This piece closes the back of a fibre-optic plug and anchors its cable. Distances are in mm from the plug body's rear face, positive towards the cable.

- Plug body: M5 x 0.5 internal thread, from 0 to -6.85.
- Sliding ferrule holder, 4.15 across: stop it at -6.1.
- Spring, 3.45 outside and 2.35 inside, up to 12.5 N: seat it at +1.9.
- Tube, 1.6 across: runs along the axis to +8.7 and moves 1.2 further back.
- Coupling nut: its lip, bored 6.4, must stop at 0. Its skirt, bored 8.3, passes outside.
- Rubber boot: butts at +0.8. Its inner bead, 4.9 across, lies between +1.3 and +2.15 and must be held.
- Crimp sleeve: stops at +3.3 and closes to 4.0 inside over 0.1 of yarn.

The cable pulls with 100 N, or 35 N sideways at +14.3. Assemblers tighten the piece from behind. Dry indoor use; 400,000 a year.

Nearly everything here is round and concentric, so I turn it from C360 brass bar and nickel-plate it.

The front is 5 mm of M5 thread whose tip, at -6.1, is the holder's stop. A 3.6 bore guides the spring with 0.075 a side and ends in a flat seat. From there a cone narrows from 2.4 to a 1.9 bore, which leads the tube in.

A 7.8 x 0.8 flange seats on the plug body, stops the nut's lip and clears its skirt by 0.25. Behind it, a groove 4.8 across and 1.5 long takes the boot's bead. The 5.6 collar holds the bead in and stops the crimp sleeve. Two flats, 5 apart, on the collar take the spanner. The post is 3.8 across and 5.5 long.

The thread relief, 4.3 over the 3.6 bore, is the weakest section. Sideways pull gives 35 N × 15.4 mm/3.97 mm³ = 136 MPa there, before tightening stress, so it needs a test.

CAD program (FreeCAD, mm):

```python
"""Rear body.

z runs towards the cable from the face of the plug's nose. The plug body's rear face,
the brief's 0, is at z = BODY_L = 14.3.
"""

import math

import FreeCAD as App
import Part
from FreeCAD import Vector

TRAVEL, FLOAT = 1.2, 3.0  # of the ferrule and of the nut
EDGE = 0.15
CHAMFER = 0.3
HOLDER_Z = 4.7
HOLDER_L = 2.3
SPRING_L = 9.2
SPRING_Z = HOLDER_Z + HOLDER_L
SPRING_END = SPRING_Z + SPRING_L
SHOULDER_Z = 10.5
LIP_L = 0.8
THREAD = 5
BODY_L = SHOULDER_Z + LIP_L + FLOAT
REAR_Z = SPRING_Z + TRAVEL
FLANGE_D, FLANGE_L = 7.8, 0.8
RELIEF_D, RELIEF_L, SPRING_BORE, FUNNEL_D = 4.3, 1.1, 3.6, 2.4
GROOVE_D, GROOVE_L = 4.8, 1.5  # takes the boot's bead
COLLAR_D, COLLAR_L, COLLAR_AF = 5.6, 1, 5
POST_D, POST_L, POST_BORE = 3.8, 5.5, 1.9
BOOT_Z = BODY_L + FLANGE_L
COLLAR_Z = BOOT_Z + GROOVE_L
POST_Z = COLLAR_Z + COLLAR_L
POST_END = POST_Z + POST_L


def cylinder(d, z0, z1):
    return Part.makeCylinder(d / 2, z1 - z0, Vector(0, 0, z0))


def chamfer_end(shape, z, size):
    edges = [e for e in shape.Edges if abs(e.CenterOfMass.z - z) < 1e-6]
    return shape.makeChamfer(size, edges)


# holds the boot on, and stops the crimp sleeve
collar = chamfer_end(cylinder(COLLAR_D, COLLAR_Z, POST_Z), POST_Z, EDGE)
# two flats to screw it in by
collar = collar.common(
    Part.makeBox(COLLAR_AF, FLANGE_D, POST_L, Vector(-COLLAR_AF / 2, -FLANGE_D / 2, POST_Z - POST_L / 2))
)

# its tip is the ferrule's back stop
thread = chamfer_end(cylinder(THREAD, REAR_Z, BODY_L - RELIEF_L), REAR_Z, CHAMFER)
# knurled for the yarn and drawn plain
post = chamfer_end(cylinder(POST_D, POST_Z, POST_END), POST_END, CHAMFER)

rear = thread.multiFuse([
    cylinder(RELIEF_D, BODY_L - RELIEF_L, BODY_L),
    cylinder(FLANGE_D, BODY_L, BOOT_Z),  # seats on the plug body, and keeps the nut on
    cylinder(GROOVE_D, BOOT_Z, COLLAR_Z),
    collar,
    post,
])
rear = rear.cut(cylinder(SPRING_BORE, REAR_Z, SPRING_END))

# the funnel leads the tube in
funnel_l = FUNNEL_D / 2 / math.tan(math.radians(118 / 2))
funnel = Part.makeCone(FUNNEL_D / 2, 0, funnel_l, Vector(0, 0, SPRING_END))
rear = rear.cut(cylinder(POST_BORE, SPRING_END, POST_END)).cut(funnel)

result = rear.removeSplitter()
Part.show(result)
```
